- Joins a skid to a springy bar under the belly of a 13 kg drone.
- Datum: the lower end, with z along the axis there. The upper end lies 110 mm inward and 327 mm up, and its axis is tilted 40 degrees inward.
- At both ends it is bonded over a round spigot of 12.1 mm, 36 mm long below and 55 mm above. A 2 mm pin crosses each joint 7 mm from the end, square to the plane of the bend.
- As fitted, the lower end leans 12 degrees inward, and 6 degrees along the skid toward the skid's other leg.
- Hard landing, with the skid free to slide: 319 N straight up at the skid, 178 mm outboard of the upper end.
- It should flex with the bar and keep no set.
- An instrument hangs between the legs, so no brace may cross there.
- Quantity: 600 a year.

Flexing without a set calls for a strong alloy in a slim section, so this is 7075-T6 tube, 14 x 0.8 mm. Its 12.4 mm bore leaves 0.15 mm of glue round the spigots.

The worst section is where the upper spigot ends, 55 mm down the tube. There the lever has shrunk to about 135 mm: 319 N x 135 mm = 43 N m, over a section modulus of 104 mm³, gives 415 MPa. The alloy yields near 500.

One bow joins the two end directions. Its 310 mm radius is 22 times the diameter, so the thin wall can be rolled without collapsing. Straight lengths of 83 mm below and 58 mm above are longer than the spigots, which therefore never meet a curved bore.

The pin holes are drilled in a jig after bending. They fix the leg's angle while the bond cures.

The part in OpenSCAD (millimetres):

```openscad
// Leg. Rises along z from its lower end and bends inward, toward -x.

$fn = 96;

ARM_HEIGHT = 391;
PIN_HOLE_D = 2.02;
DEPTH = 52;
THIN_T = 1.5;
BELLY_Z = -DEPTH - THIN_T;
FOAM_D = 26;
TEE_NECK = 16;
LEG_D = 14;
LEG_WALL = 0.8;
LEG_LEAN = 6;
LEG_SPLAY = 12;
LEG_BEND = 40;
LEG_R = 310;
LEG_TOP = 58;
SPIGOT_DROP = 14;
LEG_PIN_AT = 7;

SKID_Z = FOAM_D / 2;
LEG_REACH = LEG_R * (1 - cos(LEG_BEND)) + LEG_TOP * sin(LEG_BEND);
LEG_CLIMB = LEG_R * sin(LEG_BEND) + LEG_TOP * cos(LEG_BEND);
LEG_FOOT = (ARM_HEIGHT + BELLY_Z - SPIGOT_DROP - SKID_Z + LEG_REACH * sin(LEG_SPLAY))
    / (cos(LEG_LEAN) * cos(LEG_SPLAY)) - LEG_CLIMB - TEE_NECK;

BEND_STEPS = 48;
eps = 0.01;

// its upper end; z points down the tube
module leg_head() {
    translate([-LEG_REACH, 0, LEG_FOOT + LEG_CLIMB])
        rotate([0, 180 - LEG_BEND, 0])
            children();
}

// from either end of the leg
module leg_pin() {
    translate([0, 0, LEG_PIN_AT])
        rotate([90, 0, 0])
            cylinder(d = PIN_HOLE_D, h = 2 * LEG_D, center = true);
}

// A solid bent rod, longer by extra at each end
module bent_rod(r, extra = 0) {
    // x, z and tilt of each ring along the path
    rings = concat(
        [[0, -extra, 0]],
        [for (i = [0 : BEND_STEPS])
            let (a = LEG_BEND * i / BEND_STEPS)
            [LEG_R * (cos(a) - 1), LEG_FOOT + LEG_R * sin(a), a]],
        [[-LEG_REACH - extra * sin(LEG_BEND),
          LEG_FOOT + LEG_CLIMB + extra * cos(LEG_BEND),
          LEG_BEND]]
    );
    n = $fn;
    last = len(rings) - 1;

    polyhedron(
        points = [
            for (p = rings, j = [0 : n - 1])
                let (t = 360 * j / n)
                [p[0] + r * cos(t) * cos(p[2]),
                 r * sin(t),
                 p[1] + r * cos(t) * sin(p[2])]
        ],
        faces = concat(
            [[for (j = [0 : n - 1]) j]],
            [for (i = [0 : last - 1], j = [0 : n - 1])
                let (k = (j + 1) % n)
                [i * n + j, (i + 1) * n + j, (i + 1) * n + k, i * n + k]],
            [[for (j = [n - 1 : -1 : 0]) last * n + j]]
        ),
        convexity = 4
    );
}

module leg() {
    difference() {
        bent_rod(LEG_D / 2);
        bent_rod(LEG_D / 2 - LEG_WALL, eps);
        leg_pin();
        leg_head() leg_pin();
    }
}

leg();
```
